Needed: the fixed guard over a tractor's power take-off, to ISO 500. The shaft turns at 540 rpm and people couple implements to it by hand, so they need access from behind and below. Somebody will step on the guard, with 1,200 N.

The take-off's housing ends in a box 180 wide and 160 high, centred on the shaft. Each side has two M8 threads, 18 mm from the end face, 25 above and 25 below the shaft's height. The splined stub projects 96 mm from the end face.

Steel cheeks pass overhead, their underside 87 above the shaft's axis, and end 89 behind the end face. Lift rams stand 120 to each side. Outdoors, 150 a year.

The guard has to cover top and sides and leave the bottom open, so it is a hood of one sheet with two folds: laser-cut, bent and painted.

Its inside is 180 wide and its top 80 above the axis, so it slips over the box and rests on it. It is 150 long. 36 mm lap the box, and the other 114 reach 18 mm past the tip of the stub. The sides come down to 60 below the axis, which hides the shaft from the side but leaves room for a hand underneath.

The sheet is 4.76 mm mild steel. A boot 100 mm wide gives at most 40 Nm across the top, and the cheeks leave the boot only the last 25 mm. So near the free edge about 85 mm of the length carry it: 125 MPa against a yield of 235, if the folds take no bending. A sheet of 3.04 mm would just do if the whole free length shared the load, at 227 MPa, but over 85 mm it comes to 305 MPa, and the guard could stay bent after a step. The top of the thicker sheet is at 84.8, with 2.2 mm left under the cheeks.

Two 9 mm holes in each side take the M8 screws. The model drills them from one side, 190 deep, because the guard is 189.5 across.

The model, in CadQuery:

```python
"""Take-off shield.

z runs to the rear along the shaft's axis, from the guard's front edge, 36 ahead of the box's end face; y points up.
"""

import cadquery as cq

T5 = 4.76
CLEAR = {3: 3.4, 4: 4.5, 5: 5.5, 6: 6.6, 8: 9, 10: 11, 12: 13.5, 16: 17.5, 20: 22}

TAKE_OFF_BOX = (180, 160, 150)
SHIELD_BOTTOM = -60
SHIELD_H = TAKE_OFF_BOX[1] / 2 - SHIELD_BOTTOM
SHIELD_L, SHIELD_LAP, SHIELD_BOLTS = 150, 36, (-25, 25)


def arch(width, height, r):
    """A block as long as the shield, its two upper corners rounded to r."""
    return (
        cq.Workplane("XY", origin=(0, SHIELD_BOTTOM, 0))
        .box(width, height, SHIELD_L, centered=(True, False, False))
        .edges("|Z and >Y")
        .fillet(r)
    )


# ISO 500-2 master shield
shield = arch(TAKE_OFF_BOX[0] + 2 * T5, SHIELD_H + T5, 2 * T5).cut(arch(TAKE_OFF_BOX[0], SHIELD_H, T5))

bolt_holes = (
    cq.Workplane("YZ")
    .pushPoints([(y, SHIELD_LAP / 2) for y in SHIELD_BOLTS])
    .circle(CLEAR[8] / 2)
    .extrude(TAKE_OFF_BOX[0] / 2 + 10, both=True)
)

result = shield.cut(bolt_holes)
```
